Each load roller of a pallet stacker turns on an axle held between two rocker plates. Design that axle. Positions are from the roller's middle, in mm.
- Two 6204 bearings (bore 20, width 14) sit in the roller, with their outer faces at ±35. The inner rings must keep their distance.
- A loose spacer ring, 4 wide, lies outside each bearing.
- The rocker plates are 10 thick, from ±39 to ±49, with reamed holes of 19.97. They hold the axle still.
- Fixed cheeks stand at ±50, and nothing may touch them.
- The roller carries 4 kN, shared by both bearings, on indoor concrete.
- 1,200 are needed a year.

The axle doesn't turn, so it needs strength and accurate seats but no hard surface. C45 bar, turned, is enough.

Both ends are 20.012 in diameter over their whole length. That one size is a light press fit in the bearings and, in the 19.97 holes, a firm press of 0.042 that holds the axle in the rocker plates. No screw or circlip is needed. The second end is turned with the first held in a collet, which keeps the two seats in line.

A 25 mm collar in the middle, 42 long, gives each inner ring a shoulder and sets their distance.

Each bearing brings 2 kN, 16 mm from the middle of its rocker plate. That is 32 N m on a 20 mm section, or 41 MPa.

The axle is 98 long, flush with the plates and 1 mm clear of each cheek. Its ends have 1 mm chamfers to start the press.

The model, in FreeCAD:

```python
"""Roller axle."""

import FreeCAD as App
import Part
from FreeCAD import Vector

LEG_W = 100
ROLLER_W = 70
ROCKER_PLAY = 1
PIN_D = 20

ROCKER_HALF = LEG_W / 2 - ROCKER_PLAY
ROLLER_BEARING = (20, 47, 14)  # 6204

seat, collar = PIN_D + 0.012, ROLLER_W / 2 - ROLLER_BEARING[2]
part = Part.makeCylinder(seat / 2, 2 * ROCKER_HALF, Vector(0, 0, -ROCKER_HALF))
part = part.fuse(Part.makeCylinder(25 / 2, 2 * collar, Vector(0, 0, -collar))).removeSplitter()
ends = [e for e in part.Edges if abs(e.CenterOfMass.z) > ROCKER_HALF - 0.01]
part = part.makeChamfer(1, ends)

result = part
Part.show(result)
```
